Where a hinge is screwed to a 6 mm polycarbonate guard, this piece sits on the inside and takes the hinge's two M5 screws, so that they don't bear on the plastic alone. The screws are 22 mm apart on a line 18 mm from the hinge's axis, and the hinge's leaf outside is 36 mm wide and 5 mm thick. Moving the guard loads the hinge with 2.6 N m; when the guard is shut, a fixed bar lies 7 mm from the plastic's inner face, and the hinge's fixed leaf stands on that bar, 0.5 mm behind the axis. It is seen through the clear guard and wiped with it, and we need 20 a year.

Polycarbonate creeps and cracks under small, hard contacts, so the screw load has to be spread. The hinge's 2.6 N m over a lever of about 16 mm pulls 163 N on the two screws together. Tightening them loads the plastic far more: at 1 N m, each M5 screw clamps with about 1,000 N. Two M5 button heads alone would then press on the plastic with more than 20 MPa. A plate 36 mm square brings that to about 3 MPa, even if only half its face bears. So the screws are tightened to 1 N m and no further, which still clamps with twelve times the hinge's pull.

The plate is 5 mm thick. That gives each M5 screw six threads, so no nuts stand out inside the guard, and it leaves 2 mm to the fixed bar.

It is as wide as the hinge's leaf, which clamps the plastic evenly from both sides. Its rear edge reaches the hinge's axis, 0.5 mm short of the fixed leaf, so it is held forward while the screws are tightened. The corners have a 1.5 mm radius, so they don't dig in.

I choose 304 stainless steel because it shows through the guard and gets wiped. The blanks are laser-cut flat, and the two threads are tapped in a jig.

The model, in OpenSCAD:

```openscad
// Hinge backing. Origin: midway between the screws, 18 mm from the hinge's axis, on the face away from the plastic.

$fn = 96;

SIDES = [-1, 1];
HINGE_W = 36;
HINGE_SCREW_X = 11;
BACKING_T = 5;

eps = 0.01;

module rounded_square(size, radius) {
    offset(r = radius)
        square(size - 2 * radius, center = true);
}

module hinge_backing() {
    difference() {
        linear_extrude(BACKING_T)
            rounded_square(HINGE_W, 1.5);
        for (s = SIDES)
            translate([s * HINGE_SCREW_X, 0, -eps])
                cylinder(d = 5, h = BACKING_T + 2 * eps);
    }
}

hinge_backing();
```
